A survey drone's satellite receiver sits under an opening in the top of its body, and this part closes the opening while letting the signal through. Measured from the body's centreline (x) and forward from the trailing edge at the wing joint (y), the opening is 44 x 54 mm about x 239, y 156. Two screw bosses with 1.7 mm pilot holes wait under the skin at x 239, y 119 and y 265. The part lies on the body's outer surface, a given double curve, in airflow of up to 105 km/h, sun and light rain; a release button with its inboard edge at x 267 must stay free to move. We need 200 a year.

The cover has to pass radio waves, so metal and carbon are out. Nylon PA12 passes them, and powder printing gives the double curve without a forming tool for 200 pieces. White paint finishes it.

The plate is about 1.2 mm thick and follows the body's surface 0.03 mm above it, so it lies down without being bent and makes only a low step in the airflow.

In plan it is 54 x 160 mm with 8 mm corners. The width laps the opening by 5 mm on each side and ends at x 266, 1 mm short of the button. The length follows from the bosses, 146 mm apart, with 7 mm beyond each screw. The two 2.4 mm holes stand square to the surface, so that the screw heads sit flat.

The part in CadQuery (millimetres):

```python
"""Aerial cover. The pale cover over the satellite receiver."""

import math
import cadquery as cq

JOINT = 280
TIP = 1400
HALF_SPAN = 1600
SHELL = 1.0
STRAIGHT = 800  # from here to the tip cap the panel is a straight taper
REFLEX = 0.9  # share of the chord at which the mean line dips under it
WING_ROWS = [
    (0, 612, -100, 231, 198, 114, 13),
    (70, 584, -91, 232, 198, 111, 13),
    (140, 531, -67, 234, 198, 104, 12),
    (210, 480, -35, 236, 199, 93, 10),
    (JOINT, 440, 0, 237, 200, 79, 9),
    (380, 401, 37, 237, 204, 59, 7),
    (480, 371, 57, 235, 209, 44, 6),
    (620, 330, 62, 229, 212, 31, 4),
    (STRAIGHT, 276, 40, 219, 211, 24, 3),
    (TIP, 96, -72, 184, 192, 15, 1),
    (1520, 55, -94, 177, 187, 12, 1),
    (1575, 14, -104, 175, 184, 8, 0),
    (HALF_SPAN, -30, -108, 177, 182, 4, 0),
]
SPANS, *COLUMNS = zip(*WING_ROWS)
COVER_X, COVER_Y, COVER_SIZE, COVER_T = 239, 192, (54, 160), 1.2
AERIAL_SCREWS = [(COVER_X, COVER_Y + side * 73) for side in (-1, 1)]
M2_HOLE = 2.4


def slopes(column):
    """Slopes of a spline through one column of the rows: level on the centreline, straight from STRAIGHT to TIP."""
    gaps = [b - a for a, b in zip(SPANS, SPANS[1:])]
    rates = [(b - a) / gap for a, b, gap in zip(column, column[1:], gaps)]
    out, straight = [0, *rates[1:], 1.3 * rates[-1]], SPANS.index(STRAIGHT)
    out[straight + 1] = rates[straight]
    for k in [k for k in range(1, len(gaps)) if k - straight not in (0, 1)] * 30:
        out[k] = (gaps[k] * (3 * rates[k - 1] - out[k - 1]) + gaps[k - 1] * (3 * rates[k] - out[k + 1])) / (2 * (gaps[k - 1] + gaps[k]))
    return out


SLOPES = [slopes(column) for column in COLUMNS]


def station(x):
    """The row at any x."""
    k = min(sum(span <= abs(x) for span in SPANS), len(SPANS) - 1) - 1
    gap = SPANS[k + 1] - SPANS[k]
    t = (abs(x) - SPANS[k]) / gap
    return [c[k] + t * t * (3 - 2 * t) * (c[k + 1] - c[k]) + gap * t * (1 - t) * ((1 - t) * m[k] - t * m[k + 1]) for c, m in zip(COLUMNS, SLOPES)]


def half_thickness(s):
    """The NACA four-digit form at the share s of the chord, for a thickness of 1."""
    return 5 * (0.2969 * math.sqrt(s) - 0.126 * s - 0.3516 * s**2 + 0.2843 * s**3 - 0.1036 * s**4)


def foil(x, u):
    """A point of the skins' inner face; u is 0 at the leading edge, and 1 or -1 at the trailing edge above or below."""
    y0, y1, z0, z1, thick, camber = station(x)
    s = u * u
    mean = camber * 7 * s * (1 - s) * (1 - s / REFLEX)
    return y0 + (y1 - y0) * s, z0 + (z1 - z0) * s + mean + math.copysign(thick * half_thickness(s), u)


def skin_point(x, u, lift=0.0):
    """The same point, lifted outward square to the skin and kept in its section; the trailing edge is trimmed upright."""
    (y, z), (yu, zu), (yv, zv), (yx, zx) = foil(x, u), foil(x, min(u + 1e-5, 1)), foil(x, max(u - 1e-5, -1)), foil(x + 0.01, u)
    run = math.hypot(yu - yv, zu - zv)
    ny, nz = (zu - zv) / run, (yv - yu) / run
    lift *= math.hypot(1, ((yx - y) * ny + (zx - z) * nz) / 0.01)
    return x, y + lift * ny * (1 - u**6), z + lift * nz


def share(x, y, side, lift=0.0):
    """The u of the place above (side 1) or below (side -1) a point of the plan."""
    low, high = 0.0, 1.0
    for _ in range(26):
        mid = (low + high) / 2
        low, high = (mid, high) if skin_point(x, side * mid, lift)[1] > y else (low, mid)
    return side * low


def height(x, y, side, lift=0.0):
    return skin_point(x, share(x, y, side, lift), lift)[2]


def steps(first, last, count):
    return [first + (last - first) * k / count for k in range(count + 1)]


def stations(x0, x1):
    return steps(x0, x1, min(max(round(abs(x1 - x0) / 12), 6), 60))


def curve(points):
    return cq.Edge.makeSpline([cq.Vector(*p) for p in points], parameters=list(range(len(points))))


def strip(one, other):
    """The closed outline between two rows of points."""
    return cq.Wire.assembleEdges([
        curve(one),
        cq.Edge.makeLine(cq.Vector(*one[-1]), cq.Vector(*other[-1])),
        curve(other[::-1]),
        cq.Edge.makeLine(cq.Vector(*other[0]), cq.Vector(*one[0])),
    ])


def layer(x0, x1, side, inner, outer, u0=0.0, u1=1.0):
    """The upper or lower skin between two lifts."""
    us = [side * u for u in steps(u0, u1, 24)]
    return cq.Solid.makeLoft([strip(*([skin_point(x, u, lift) for u in us] for lift in (outer, inner))) for x in stations(x0, x1)])


def on_skin(x, y, side, lift):
    """A place on the skin, with z pointing out of it."""
    here, across, ahead = (cq.Vector(x + a, y + b, height(x + a, y + b, side, lift)) for a, b in ((0, 0), (0.5, 0), (0, 0.5)))
    return cq.Plane(origin=here, xDir=across - here, normal=(across - here).cross(ahead - here) * side)


SKY = 400

outline = (
    cq.Workplane("XY", origin=(COVER_X, COVER_Y, 0))
    .rect(*COVER_SIZE)
    .extrude(SKY)
    .edges("|Z")
    .fillet(8)
)
cover = cq.Workplane(obj=layer(200, JOINT, 1, SHELL + 0.03, SHELL + COVER_T, 0.5)).intersect(outline)

for x, y in AERIAL_SCREWS:
    cover = cover.cut(
        cq.Workplane(on_skin(x, y, 1, SHELL / 2))
        .workplane(offset=-SHELL / 2)
        .circle(M2_HOLE / 2)
        .extrude(4)
    )

result = cover
```
